We need one plate that closes either end of a vacuum booster's casing and carries both rotor shafts; 400 a year. Datum: casing face, midway between the axes at x = ±84; z outward, y up.

On each axis: two piston rings needing a 72 bore from z = 5 to 16; an 86 mm oil throw ring from 36 to 50; a bearing, 100 x 33.3, seated at z = 50. A retainer with a 99.7 nose, 2 high, clamps the bearing with four M8 on a 122 circle.

An oil cover goes outside. Twelve M12 screws pass through cover and plate at (±232.6, ±69.3), (±170.9, ±139.1), (±55, ±164). Four more hold the plate alone, at (±126.4, ±158.4). Dowels of 12 at (±246.4, 22.8) locate both neighbours. Both joints seal with 5 mm O-rings at 147 radius round the axes.

Each bearing carries about 0.7 kN. At one end a 105 kg motor overhangs, centred 0.6 m beyond the plate. Oil must drain.

Bearing and retainer fix the thickness. The bearing ends at 83.3 and the nose adds 2, so an 85 mm plate leaves 0.3 under the retainer's flange and the clamp bears on the bearing.

The plate is sand cast in cast iron with its oil pockets open outward. On each axis the bores widen outward, from 72 to 90 to 100, so all seats and dowel holes are cut from one side in one set-up. That keeps the 168 centres true. The 90 chamber leaves 2 round the throw ring.

Bosses of 144 carry the bearings, joined by a 16 web over a 24 floor. The motor's moment at the casing joint, 1,030 N x 0.69 m = 710 N·m, is small for M12 screws spread over 330 mm of height.

Grooves 3.8 deep squeeze the O-rings 24%. One drilled drain per axis opens both sump and throw chamber. The four plate screws are sunk 13 to clear the cover. Two M10 jack threads and an M12 eye thread serve removal.

CAD program (CadQuery, mm):

```python
"""Bearing plate."""

import cadquery as cq
from math import cos, radians, sin, tan

DRAFT = 1
SLOPE = tan(radians(DRAFT))
BREAK = 0.5  # x 45 degrees, on the cut edges that a hand meets
CENTRES = 168
HALF_C = CENTRES / 2
AXES = [(-HALF_C, 0), (HALF_C, 0)]
GROOVE_W = 6.6
GROOVE_H = 3.8
GROOVE_R = 147
TAPS = {6: (16, 20), 8: (15, 19), 10: (20, 24), 12: (24, 29), 16: (32, 38), 20: (35, 42)}  # depths of thread and drill
PLATE_T, PLATE_R, PLATE_FLOOR, SUMP_R, BOSS_D, WEB_T = 85, 180.5, 24, 135, 144, 16
SEAL_BORE, SEAL_L, CHAMBER_D, SHOULDER, DRAIN_AT = 72, 30, 90, 50, 40
BEARING_D = 100
SEAL_MOUTH, BEARING_MOUTH = SEAL_BORE + 4, BEARING_D + 2
RETAINER_CIRCLE = 122
SCREW_R = 164
PLATE_SCREW_SINK = 13
DOWEL_D = 12
DOWEL_TIGHT = DOWEL_D - 0.03
PLATE_EYE = (0, PLATE_R, 38)  # M12 for a lifting eye
PLUG_D, PLUG_PITCH, PLUG_SEAT_D, DRAIN_SEAT = 16, 1.5, 24, 174  # DIN 908 M16 x 1.5
DRAIN_DEPTHS = (16, DRAIN_SEAT - CHAMBER_D / 2 + 3)
DRAIN_MOUTH_D = PLUG_SEAT_D + 3  # at the rim's full radius; it breaks the seat's edge all round


def polar(r, angle, about=(0, 0)):
    return about[0] + r * cos(radians(angle)), about[1] + r * sin(radians(angle))


def circle_of(d, count, start=0):
    return [polar(d / 2, start + k * 360 / count) for k in range(count)]


def quartered(*points):
    return [(sx * x, sy * y) for x, y in points for sx in (1, -1) for sy in (1, -1)]


COVER_SCREWS = quartered(polar(SCREW_R, 25, AXES[1]), polar(SCREW_R, 58, AXES[1]), (55, SCREW_R))
PLATE_SCREWS = quartered(polar(SCREW_R, 75, AXES[1]))
DOWELS = [polar(SCREW_R, 8, AXES[1]), polar(SCREW_R, 172, AXES[0])]  # above the middle, to fit one way up
RETAINER_SCREWS = [(x + dx, dy) for x, _ in AXES for dx, dy in circle_of(RETAINER_CIRCLE, 4, 45)]
PLATE_JACKS = [(way * (HALF_C + SCREW_R), 0) for way in (1, -1)]  # M10, to lift a plate off its dowels


def turned(profile):
    """A solid of revolution about z, from (diameter, z) corners."""
    return (
        cq.Workplane("XZ")
        .polyline([(d / 2, z) for d, z in profile])
        .close()
        .revolve(360, (0, 0, 0), (0, 1, 0))
        .val()
    )


def tapped(d, pitch, thread=None, depth=None):
    """A tapped hole over its core drill, from z = 0 down."""
    thread, depth = (thread, depth) if thread else TAPS[d]
    core = round(d - pitch, 1)
    return turned([(0, 0), (0, -depth - 0.3 * core), (core, -depth), (core, -thread), (d, -thread), (d, 0)])


def plate_body():
    """The bearing plate as cast: a rim, two bosses and a web round the oil pockets."""
    depth = PLATE_T - PLATE_FLOOR + 5
    boss = cq.Solid.makeCone(BOSS_D / 2 + 2 * SLOPE * depth, BOSS_D / 2, depth)
    web = (
        cq.Workplane("XY", origin=(0, 0, PLATE_FLOOR))
        .rect(CENTRES + 2 * PLATE_R, WEB_T)
        .extrude(depth, taper=2 * DRAFT)
    )
    pockets = (
        cq.Workplane(cq.Plane((0, 0, PLATE_FLOOR + depth), (1, 0, 0), (0, 0, -1)))
        .slot2D(CENTRES + 2 * SUMP_R, 2 * SUMP_R)
        .extrude(depth, taper=2 * DRAFT)
        .copyWorkplane(cq.Workplane("XY", origin=(0, 0, PLATE_FLOOR)))
        .pushPoints(AXES)
        .cutEach(lambda loc: boss.moved(loc), True)
        .cut(web)
    )
    pockets = pockets.edges().filter(lambda e: e.Center().z < PLATE_T).fillet(6)
    return (
        cq.Workplane("XY")
        .slot2D(CENTRES + 2 * PLATE_R, 2 * PLATE_R)
        .extrude(PLATE_T, taper=DRAFT)
        .cut(pockets)
    )


plate = plate_body()
plate = plate.faces("<Z or >Z").map(lambda f: f.outerWire()).edges().chamfer(BREAK)

bore = turned([(0, 0), (SEAL_MOUTH, 0), (SEAL_BORE, 2), (SEAL_BORE, SEAL_L), (CHAMBER_D, SEAL_L), (CHAMBER_D, SHOULDER),
               (BEARING_D, SHOULDER), (BEARING_D, PLATE_T - 1), (BEARING_MOUTH, PLATE_T), (0, PLATE_T)])
plate = (
    plate.copyWorkplane(cq.Workplane("XY"))
    .pushPoints(AXES)
    .cutEach(lambda loc: bore.moved(loc), True)
)

groove = (
    cq.Workplane("XY")
    .slot2D(CENTRES + 2 * GROOVE_R + GROOVE_W, 2 * GROOVE_R + GROOVE_W)
    .slot2D(CENTRES + 2 * GROOVE_R - GROOVE_W, 2 * GROOVE_R - GROOVE_W)
    .extrude(GROOVE_H)
)
plate = plate.cut(groove).cut(groove.translate((0, 0, PLATE_T - GROOVE_H)))

retainer_tap = tapped(8, 1.25)
plate = (
    plate.copyWorkplane(cq.Workplane("XY", origin=(0, 0, PLATE_T)))
    .pushPoints(COVER_SCREWS)
    .hole(13.5)
    .pushPoints(PLATE_SCREWS)
    .cboreHole(13.5, 20, PLATE_SCREW_SINK)
    .pushPoints(DOWELS)
    .hole(DOWEL_TIGHT)
    .pushPoints(PLATE_JACKS)
    .cboreHole(10, 11, PLATE_T - PLATE_FLOOR)
    .pushPoints(RETAINER_SCREWS)
    .cutEach(lambda loc: retainer_tap.moved(loc), True)
)

# drains sump and throw ring chamber
drain = tapped(PLUG_D, PLUG_PITCH, *DRAIN_DEPTHS)
plate = (
    plate.copyWorkplane(cq.Workplane("XZ", origin=(0, -DRAIN_SEAT, DRAIN_AT)))
    .pushPoints(AXES)
    .cutEach(lambda loc: drain.moved(loc), True)
    .copyWorkplane(cq.Workplane("XZ", origin=(0, -PLATE_R, DRAIN_AT)))
    .pushPoints(AXES)
    .cskHole(PLUG_SEAT_D, DRAIN_MOUTH_D, 90, depth=PLATE_R - DRAIN_SEAT)
)

eye_tap = tapped(12, 1.75)
plate = (
    plate.copyWorkplane(cq.Workplane("ZX", origin=PLATE_EYE))
    .pushPoints([(0, 0)])
    .cutEach(lambda loc: eye_tap.moved(loc), True)
)

result = plate
```
